This part stands on a desk and carries the swivelling arm of a monitor mount. Datum: the swivel axis, desk top at z = 0, x toward the user; the desk's rear edge is at x = -56 mm.

- Arm: a 25 mm spigot enters from z = 68 and reaches 48 mm down. It turns in two pressed sleeves, 28 mm outside and 12 long, centres 21 mm apart, the upper one flush with the top.
- Two screws act on the spigot: an M6 from the rear at z = 51.5, and an M12 at z = 28, 30 degrees round from the rear.
- A cable guide on the top face has a locating peg, 2.6 mm across and 2 long, 17 mm behind the axis.
- Clamp: a steel bracket 82 wide lies underneath from x = 22 to the rear, its top at z = 8.94. Three M6 screws, at 21 mm radius and 60, 180 and 300 degrees, reach 8 mm above it.
- A 1 mm pad lies below.
- Load: 60 N m forward or sideways, against 1,000 N of clamp pull on the axis.
- Indoor use; 20,000 a year.

With 1,000 N of clamp pull, 60 N m needs a rim at least 60 mm from the axis. The foot is a disc about 145 mm across, set 20 mm forward, which puts the rim some 69 mm away at the sides and 92 mm in front. Shifting it forward also keeps it on the desk at the rear.

At 20,000 a year the foot and post are one A380 die casting. A solid foot would cast badly, so it is hollow underneath, with 4.5 mm walls and twelve radial ribs. The bracket lies in a recess 83.2 mm wide. The three screw bosses stand under the flared root of the post, where there is height for 9.6 mm of thread.

The post tapers for draft and is 41 mm across at the top, which leaves 6.5 mm of wall round the sleeves. Their 28 mm seat is cast undersize and machined 33 mm deep in one cut, so both sleeves line up. The bore below is left as cast, at least 26.4 mm across, and clears the spigot. Powder coat is masked off the seat.

The model, in FreeCAD:

```python
"""Base."""

from math import cos, radians, sin, tan

import FreeCAD as App
import Part
from FreeCAD import Vector

R = 20  # the post's top is 0.5 mm more in radius; also the length of the cuts for the two side screws
DRAFT = 1.5
BASE_R, BASE_AHEAD, BASE_H, BASE_LEAN, POST_H = 72.5, 20, 16.5, 2.5, 68
BASE_WALL, BASE_RIB, PAD_T = 4.5, 6.5, 1
BASE_SCREWS = [(21 * cos(radians(a)), 21 * sin(radians(a))) for a in (60, 180, 300)]
BASE_TAP = (9.6, 11.5)  # depths of thread and drill
CLAMP_W = 82
STEEL = 7.94
BRACKET_NOSE = 22
BRACKET_TOP = PAD_T + STEEL
SPIGOT_D = 25
SOCKET_D = 28
SOCKET_L = 33
RING_KEY = Vector(-17, 0, POST_H)  # mouth of the hole for the cable guide's peg, which stops the guide turning
LIMITER_AT = 40
LIMITER_D = 12
LIMITER_TURN = -30
DRAG = Vector(-SPIGOT_D / 2, 0, POST_H - SOCKET_L / 2)
LIMITER = Vector(-SPIGOT_D / 2 - 0.5, 0, POST_H - LIMITER_AT)  # the root of its dog point, before its turn about z

O = Vector(0, 0, 0)
X = Vector(1, 0, 0)
Y = Vector(0, 1, 0)
Z = Vector(0, 0, 1)
SEAM = 20  # angle about z that puts the seams of the hollow's round faces inside a rib


def turned(*points):
    """The solid of revolution about z of a half section (r, z); a third number in a point is its fillet radius."""
    corners = [Vector(p[0], 0, p[1]) for p in points]
    edges = []
    last = corners[0]
    for i in range(1, len(points)):
        corner = corners[i]
        if len(points[i]) == 3:
            radius = points[i][2]
            back = (corners[i - 1] - corner).normalize()
            ahead = (corners[(i + 1) % len(corners)] - corner).normalize()
            inward = (back + ahead).normalize()
            half = back.getAngle(ahead) / 2
            start = corner + back * (radius / tan(half))
            middle = corner + inward * (radius / sin(half) - radius)
            end = corner + ahead * (radius / tan(half))
            edges.append(Part.makeLine(last, start))
            edges.append(Part.Arc(start, middle, end).toShape())
            last = end
        else:
            edges.append(Part.makeLine(last, corner))
            last = corner
    edges.append(Part.makeLine(last, corners[0]))
    return Part.Face(Part.Wire(edges)).revolve(O, Z, 360)


def peg(d, length, draft=DRAFT):
    """A drafted pin or core, d across at z = 0, that narrows toward z = length."""
    return turned((0, 0), (d / 2, 0), (d / 2 - abs(length) * tan(radians(draft)), length), (0, length))


def bar(length, width, height, draft):
    """A bar along x, centred on the origin, width across at z = 0, its sides drafted inward up to z = height."""
    low = width / 2
    high = low - height * tan(radians(draft))
    x = -length / 2
    section = Part.makePolygon(
        [
            Vector(x, -low, 0),
            Vector(x, low, 0),
            Vector(x, high, height),
            Vector(x, -high, height),
            Vector(x, -low, 0),
        ]
    )
    return Part.Face(section).extrude(Vector(length, 0, 0))


def tapped(depths, machined):
    """A blind M6 hole down from z = 0, from the depths of its thread and its drill; before machining, its cored lead."""
    thread, depth = depths
    if not machined:
        return peg(4.6, -depth)
    return turned((0, 0), (3, 0), (3, -thread), (2.5, -thread), (2.5, -depth), (0, -depth - 1.5))


def base_foot(inset):
    """The base's leaning disc, or with an inset the hollow under it."""
    r, top = BASE_R - inset, BASE_H - inset
    side = (r - 2, 9 - inset / 2, 5)
    rim = (r - 9 + inset / 2, top, 2)
    disc = turned((0, -6), (r + 1.5, -6), side, rim, (0, top))
    return disc.rotated(O, Z, SEAM).rotated(O, Y, BASE_LEAN).translated(Vector(BASE_AHEAD, 0, 0))


machined = True

post = turned(
    (0, BASE_H - 1),
    (30.5, BASE_H - 1),
    (27.5, 20),
    (22.5, 23.5, 5),
    (R + 0.5, POST_H),
    (0, POST_H),
)
base = base_foot(0).fuse(post)

# hollow underside with ribs and bosses
hollow = base_foot(BASE_WALL).fuse(
    turned((0, 10), (26, 10), (24, 16.5), (20, 20), (0, 20)).rotated(O, Z, SEAM)
)
rib = bar(80, BASE_RIB, 22, -DRAFT).translated(Vector(55, 0, 0))
for i in range(12):
    hollow = hollow.cut(rib.rotated(O, Z, 15 + 30 * i))
hollow = hollow.cut(peg(36, -22).rotated(O, Z, SEAM).translated(Vector(0, 0, 22)))
for x, y in BASE_SCREWS:
    hollow = hollow.cut(peg(13, -22).translated(Vector(x, y, 22)))
base = base.cut(hollow)

# level underside
base = base.cut(Part.makeBox(400, 400, 50, Vector(-200, -200, PAD_T - 50)))

# recess for the clamp bracket
recess = bar(200, CLAMP_W + 1.2, BRACKET_TOP, DRAFT).common(
    bar(200, 120, BRACKET_TOP, DRAFT).rotated(O, Z, 90)
)
base = base.cut(recess.translated(Vector(BRACKET_NOSE + 0.5 - 120 / 2, 0, 0)))

base = base.cut(peg(SOCKET_D - 0.6, -SOCKET_L, 0.9).translated(Vector(0, 0, POST_H)))
base = base.cut(peg(2.8, -2.5, 3).translated(RING_KEY))
base = base.cut(peg(SPIGOT_D + 2.4, POST_H - SOCKET_L, 0.8))
for x, y in BASE_SCREWS:
    base = base.cut(
        tapped(BASE_TAP, machined).rotated(O, X, 180).translated(Vector(x, y, BRACKET_TOP))
    )

if machined:
    socket = Part.makeCylinder(SOCKET_D / 2, SOCKET_L, Vector(0, 0, POST_H - SOCKET_L))
    drag = Part.makeCylinder(6 / 2, R, DRAG + Vector(3, 0, 0), Vector(-1, 0, 0))
    limiter = Part.makeCylinder(
        LIMITER_D / 2, R, LIMITER + Vector(3, 0, 0), Vector(-1, 0, 0)
    ).rotated(O, Z, LIMITER_TURN)
    base = base.cut(socket).cut(drag).cut(limiter)

result = base.removeSplitter()
Part.show(result)
```
